Each time a 3.5 kg plate is set down on its fixture, two steel pins enter it. The plate is aluminium and would soon wear, so each hole is lined.

Datum: the plate's underside, on the pin's axis.

- Plate: 8 mm thick, with a 15 mm hole. Nothing may stand above its top face.
- A pad is screwed against the underside. It has a recess 19 mm in diameter and 3.5 mm deep round the axis, then a 13 mm hole.
- Pin: 9.8 mm in diameter up to 2 mm above the datum when seated, slimmer above, with a 6 mm tip.
- Position of the seated plate: ±0.15 mm.
- The tip may arrive off centre and must slide in.
- Several hundred entries a day, with coolant and fine chips.
- 100 a year.

A liner that is rubbed by hard pins all day should be hard too, so this is O1 tool steel, turned, hardened to 60 HRC and ground.

The bore is 10 mm, which gives the 9.8 mm pin ±0.1 mm. Below it the mouth flares to 13 mm over 3 mm, matching the pad's hole, so a tip that arrives off centre slides in without meeting a step.

The outside is 15.04 mm for a press fit, with a lead-in at the top, and ends flush with the plate. A collar 18 mm in diameter and 3 mm high stops against the underside. The pad then covers the collar, so the bush can't drop out even if the press fit loosens.

The part in CadQuery (millimetres):

```python
"""Guide bush. z = 0 is the collar's shoulder, which stops under the pressure plate."""

import cadquery as cq

LEAD_IN = 0.5
BUSH_PRESS = 0.04
PLATE_T = 8
GUIDE_D = 10
GUIDE_BUSH_OD = 15
GUIDE_BUSH_MOUTH = 1.5
COLLAR = 3
COLLAR_H = 3


bore, outside, collar = GUIDE_D / 2, (GUIDE_BUSH_OD + BUSH_PRESS) / 2, (GUIDE_BUSH_OD + COLLAR) / 2
bush = (
    cq.Workplane("XZ")
    .polyline([
        (bore + GUIDE_BUSH_MOUTH, -COLLAR_H),
        (collar, -COLLAR_H),
        (collar, 0),
        (outside, 0),
        (outside, PLATE_T - 2 * LEAD_IN),
        (outside - LEAD_IN, PLATE_T),
        (bore, PLATE_T),
        (bore, 0),
    ])
    .close()
    .revolve(360, (0, 0, 0), (0, 1, 0))
)

result = bush
```
